The lead of a hobby servo leaves through the end wall of its case, where it gets bent and tugged. A part is needed that protects it there and keeps dust out.

- Datum: outer face of the wall, at the middle of the notch's open top edge; sizes in mm.
- The wall is 1.2 thick. Its notch is 5.6 wide and 3.5 deep, open at the top until the next case section closes it, with a flat edge over the outer 0.45 of the wall and a soft seal in a recess over the other 0.75.
- Inside the wall there is a free width of 8.6. Outside, 8 are free beyond the wall.
- The lead is three round wires of 1.4, side by side and touching, leaving square to the wall.
- A pull of 20 N on the lead may not reach the solder joints.
- Dry dust, oil-free; repeated bending by hand.
- It is fitted by hand, from above, before the case is closed.
- 50,000 a year.

Bending asks for something soft that still holds its shape, and TPU can be injection moulded in a small tool.

The neck is 6 wide and 3.9 high, 0.4 more than the notch each way, so closing the case squeezes it tight against dust. A collar outside and a flange inside, both 7.6 wide, trap the wall. The flange overlaps the notch by 1 on each side, about 8 mm² in all, so a 20 N pull presses it to 2.5 MPa.

Outside, the body tapers from 6.8 x 3.6 to 6 x 3.3 and ends 5.5 from the wall. The lead therefore bends beyond the case's edge and not over it.

The wires' way has a lobe of 1.2 for each 1.4 wire. It grips them by itself, and adhesive in it takes the pull. A slide in the mould forms this way, and the tool parts at the part's middle.

CAD program (CadQuery, mm):

```python
"""Strain relief. Origin on the outer face of the case's wall, at half the neck's height: 1.95 below the notch's top edge. X points into the case, Z up."""

import cadquery as cq

WALL = 1.2
RELIEF_H, RELIEF_COLLAR_W, RELIEF_COLLAR_L, RELIEF_L = 3.9, 7.6, 1.4, 5.5
RELIEF_ROOT, RELIEF_TIP = (6.8, 3.6), (6, 3.3)
RELIEF_NECK_W, RELIEF_FLANGE_L = 6, 0.9
WIRE_GRIP = 0.2
WIRE_D = 1.4


def wire_way():
    """The section of the lead's way through the strain relief: a lobe for each wire."""
    return (
        cq.Sketch()
        .push([(-WIRE_D, 0), (0, 0), (WIRE_D, 0)])
        .circle((WIRE_D - WIRE_GRIP) / 2)
        .reset()
        .rect(2 * WIRE_D, WIRE_D / 2)
        .clean()
    )


def rounded_rect(width, height):
    return cq.Sketch().rect(width, height).vertices().fillet(0.5).reset()


collar = rounded_rect(RELIEF_COLLAR_W, RELIEF_H)

tail = (
    cq.Workplane("YZ")
    .placeSketch(
        rounded_rect(*RELIEF_ROOT).moved(cq.Location(cq.Vector(0, 0, -RELIEF_COLLAR_L))),
        rounded_rect(*RELIEF_TIP).moved(cq.Location(cq.Vector(0, 0, -RELIEF_L))),
    )
    .loft()
)
neck = cq.Workplane("XY").box(WALL, RELIEF_NECK_W, RELIEF_H, centered=(False, True, True))
flange = cq.Workplane("YZ").workplane(offset=WALL).placeSketch(collar).extrude(RELIEF_FLANGE_L)

result = (
    tail
    .union(cq.Workplane("YZ").placeSketch(collar).extrude(-RELIEF_COLLAR_L))
    .union(neck)
    .union(flange)
    .cut(cq.Workplane("YZ").placeSketch(wire_way()).extrude(RELIEF_L, both=True))
)
```
